This housing is the last link of a heavy robot's wrist. It tilts in a fork and carries the tool's reducer. The tilt axis (Y) and tool axis (X) cross at the datum.

1. At Y = +90 it meets the tilt reducer's output: 128 mm pilot, ten M10 screws on a 100 mm circle.
2. At Y = -90 it takes a trunnion: 82 mm pilot, six M8 screws on a 101 mm circle.
3. At X = 160 it holds the tool reducer: 152 mm pilot, twelve M8 screws on a 172 mm circle.
4. Inside, two meshing bevel gears, 79 mm across, reach 57 mm from the datum along -Y and +X. They run in grease.
5. The fork's arms stand at Y = ±99. At 125 degrees of tilt its pads lie 98.7 mm from the tool axis.
6. Load: 210 kg at X = 215; tilt torque 1,250 N m rated. Each kilogram here also loads the arm 1.4 m away.
7. 100 a year, in foundry heat.
8. A gauge with two 8 mm pins, 60 mm apart, sets the zero positions. One pin enters this housing. The other enters the fork from above at X = 0, Y = -128 for the tilt axis, or the tool flange from below at X = 207, Y = 0 for the tool axis.

A closed gear room inside two crossing round shapes suits a cored casting. A356 keeps the weight at the arm's end low, and a sand pattern suits 100 a year.

The tilt hub is 88 mm in radius and the tool nose 95, which passes the fork's pads by 3.7 mm at full tilt. One core forms the whole room, 76 mm in radius round the tilt axis, with at least 10 mm of wall there. It opens through the nose and the trunnion side, where the gears go in.

The tilt reducer's side stays solid. Its 32 mm wall takes blind M10 threads 23 mm deep, so grease can't escape along the screws.

Only three seats are milled, each with 4 mm of casting stock or more. Two M20 ports, above and below, fill and drain the room. Reamed blind holes take a gauge for setting the zero positions of tilt and tool axes.

CAD program (build123d, mm):

```python
"""Wrist head."""

import math
from collections import namedtuple
from functools import cache
from build123d import *

Ring = namedtuple("Ring", "pcd count m")
Reducer = namedtuple("Reducer", "od pilot back flange nose hub out bore case_ring hub_ring grip")
Cut = namedtuple("Cut", "kind at d top bottom was lead")
PITCH = {3: 0.5, 4: 0.7, 5: 0.8, 6: 1, 8: 1.25, 10: 1.5, 12: 1.75, 16: 2, 20: 2.5, 24: 3}
FINE = 1.5
STOCK = 4
LEAD = 0.8
RIM_RUN_OUT = 1.5
DRILL_POINT = 140
ZERO_PIN = 8
A5_ZERO_Y = -128
WRIST_GAUGE = 60
A6_ZERO_X = 147
PILOT_LENGTH = 16
R5 = Reducer(204, 164, 18, 20, 42, 128, 52, 40, Ring(186, 12, 8), Ring(100, 10, 10), 60)
R6 = Reducer(190, 152, 40, 18, 18, 130, 32, 36, Ring(172, 12, 8), Ring(100, 12, 8), 0)
HEAD_R, HEAD_HUB_R, HEAD_SIDE, R6_X = 95, 88, 90, 160
CARTRIDGE_D = 82
TRUNNION_RING = Ring(101, 6, 8)


def sin(degrees):
    return math.sin(math.radians(degrees))


def cos(degrees):
    return math.cos(math.radians(degrees))


def tan(degrees):
    return math.tan(math.radians(degrees))


def polar(r, degrees, centre=(0, 0)):
    return centre[0] + r * cos(degrees), centre[1] + r * sin(degrees)


def spots(ring, centre=(0, 0)):
    return [polar(ring.pcd / 2, 360 * (k + 0.5) / ring.count, centre) for k in range(ring.count)]


def up(x=0, y=0, z=0):
    return Plane((x, y, z), (1, 0, 0), (0, 0, 1))


def down(x=0, y=0, z=0):
    return Plane((x, y, z), (1, 0, 0), (0, 0, -1))


def left(x=0, y=0, z=0):
    return Plane((x, y, z), (1, 0, 0), (0, 1, 0))


def right(x=0, y=0, z=0):
    return Plane((x, y, z), (1, 0, 0), (0, -1, 0))


def front(x=0, y=0, z=0):
    return Plane((x, y, z), (0, 0, 1), (1, 0, 0))


def outline(points, radius=0):
    with BuildSketch() as sketch:
        area = sum(a[0] * b[1] - a[1] * b[0] for a, b in zip(points, [*points[1:], points[0]]))
        Polygon(*(points if area > 0 else points[::-1]), align=None)
        if radius:
            fillet(sketch.vertices(), radius)
    return sketch.face()


def turned(profile, plane=Plane.XY):
    """A solid of revolution about the plane's normal, from (radius, height) corners."""
    with BuildPart() as part:
        revolve(Plane.XZ * outline(profile), Axis.Z)
    return plane * part.solid()


def rod(d, z0, z1, plane=Plane.XY, draft=0):
    """A round from z0 to z1; with draft it narrows toward z1."""
    return turned([(0, z0), (d / 2, z0), (d / 2 - abs(z1 - z0) * tan(draft), z1), (0, z1)], plane)


def slab(face, z0, z1, plane=Plane.XY, draft=0):
    with BuildPart() as part:
        extrude(Pos(0, 0, z0) * face, z1 - z0, taper=draft)
    return plane * part.solid()


def oblong(w, h, radius=0, centre=(0, 0)):
    return outline([(centre[0] + u * w / 2, centre[1] + v * h / 2) for u, v in ((-1, -1), (1, -1), (1, 1), (-1, 1))], radius)


def stadium(length, width):
    with BuildSketch() as sketch:
        SlotOverall(length, width)
    return sketch.face()


def roofed(solid, plane, z0, z1):
    """What lies between z0 and z1 of the plane, its ends drafted from a parting through the plane's X."""
    reach, lean = 450, 450 * tan(1.1)
    roof = outline([(0, z0), (reach, z0 + lean), (reach, z1 - lean), (0, z1), (-reach, z1 - lean), (-reach, z0 + lean)])
    return solid & (plane * slab(roof, -reach, reach, Plane.YZ))


def faced(d, z=0, was=0, at=((0, 0),), rise=STOCK + 5):
    return Cut("face", at, d, z + rise, z, was, 0)


def bored(d, top, bottom, was=0, at=((0, 0),), lead=LEAD):
    return Cut("bore", at, d, top, bottom, was, lead)


def reamed(d, at, depth, top=0):
    return Cut("ream", at, d, top, top - depth, d - 0.2, 0.5)


def tapped(m, at, depth, top=0):
    return Cut("tap", at, m, top, top - depth, round(m - PITCH[m], 1), 0)


def ported(m, at, depth, top=0):
    return Cut("tap", at, m, top, top - depth, m - FINE, 0)


def pitch_of(cut):
    return FINE if cut.d - cut.was == FINE else PITCH.get(cut.d, 0)


def drill_depth(cut):
    """Where the drill's full diameter ends."""
    return cut.bottom - {"drill": 0, "ream": 0.6, "tap": 2.5 * pitch_of(cut)}[cut.kind]


def swept(cut):
    """What one feature takes away."""
    if cut.kind in ("skim", "channel", "flat", "slot"):
        return slab((stadium if cut.kind == "slot" else oblong)(*cut.d), cut.bottom, cut.top)
    if cut.kind == "rim":
        vee = outline([(RIM_RUN_OUT, cut.bottom), (RIM_RUN_OUT - cut.bottom + 1, 1), (RIM_RUN_OUT + cut.bottom - 1, 1)])
        bevel = Solid.sweep(Plane(cut.was @ 0, (cut.was % 0).cross(Vector(0, 0, 1)), -(cut.was % 0)) * vee, cut.was, transition=Transition.RIGHT)
        run_out = turned([(0, cut.bottom), (1 - cut.bottom, 1), (0, 1)])
        return bevel if cut.was.is_closed else bevel + [Pos(cut.was @ t + (cut.was % t).cross(Vector(0, 0, RIM_RUN_OUT))) * run_out for t in (0, 1)]
    r = cut.d / 2
    if cut.kind == "mouth":
        return rod(cut.d + 2 * cut.lead, cut.top, cut.bottom, draft=45)
    profile = [(0, cut.top), *([(r + cut.lead, cut.top)] if cut.lead else []), (r, cut.top - cut.lead), (r, cut.bottom)]
    if cut.kind in ("tap", "ream"):
        r = cut.was / 2
        profile += [(r, cut.bottom), (r, drill_depth(cut))]
    return turned([*profile, (0, cut.bottom if cut.kind in ("face", "bore") else drill_depth(cut) - r / tan(DRILL_POINT / 2))])


def machine(setups):
    if setups:
        add([plane * Pos(u, v) * tool for plane, cuts in setups.values() for cut, tool in zip(cuts, map(swept, cuts)) for u, v in cut.at], mode=Mode.SUBTRACT)


def grease_ports(*seats):
    return {f"grease port {k}": (seat, [ported(20, [(0, 0)], 22, 3)]) for k, seat in enumerate(seats, 1)}


def zero_hole(*seats):
    return {f"zero hole {k}": (seat, [reamed(ZERO_PIN, [(0, 0)], ZERO_PIN)]) for k, seat in enumerate(seats, 1)}


R6_SEAT, HEAD_PORTS = front(R6_X), [up(100, 0, 83), down(100, 0, -83)]
HEAD_HOLES = grease_ports(*HEAD_PORTS) | zero_hole(down(A6_ZERO_X, 0, -HEAD_R), up(0, A5_ZERO_Y + WRIST_GAUGE, HEAD_HUB_R - 1.5))
HEAD_CUTS = {
    "reducer side": (left(y=HEAD_SIDE + 4), [faced(190), bored(R5.hub, 0, -4), tapped(10, spots(R5.hub_ring), 23, -4)]),
    "trunnion side": (right(y=-HEAD_SIDE), [faced(190, was=60), bored(CARTRIDGE_D, 0, -29, 72), tapped(8, spots(TRUNNION_RING), 19)]),
    "nose": (R6_SEAT, [faced(210, was=130), bored(R6.pilot, 0, -PILOT_LENGTH - 4, 142), tapped(8, spots(R6.case_ring), 20)]),
}


@cache
def head_blank():
    a, b = -HEAD_SIDE - STOCK, HEAD_SIDE + 4 + STOCK
    with BuildPart() as part:
        add(turned([(0, a), (HEAD_HUB_R - 14, a), (HEAD_HUB_R - 2, a + 22), (HEAD_HUB_R, 0), (HEAD_HUB_R - 2, b - 22), (HEAD_HUB_R - 14, b), (0, b)], left()))
        nose = turned([(0, 10), (HEAD_R, 10), (HEAD_R, -30), (86, -50), (80, -90), (70, -130), (0, -130)], R6_SEAT)
        add(roofed(nose, R6_SEAT, -200, STOCK + 2))
    return part.part


@cache
def head_cores():
    with BuildPart() as room:
        add(turned([(0, -140), (36, -140), (36, -62), (66, -62), (76, -52), (76, 48), (66, 58), (0, 58)], left()))
        add(turned([(0, 60), (71, 60), (71, -70), (54, -130), (0, -130)], R6_SEAT))
    return [room.part]


with BuildPart() as part:
    add(head_blank())
    add(head_cores(), mode=Mode.SUBTRACT)
    machine(HEAD_CUTS | HEAD_HOLES)

result = part.part
```
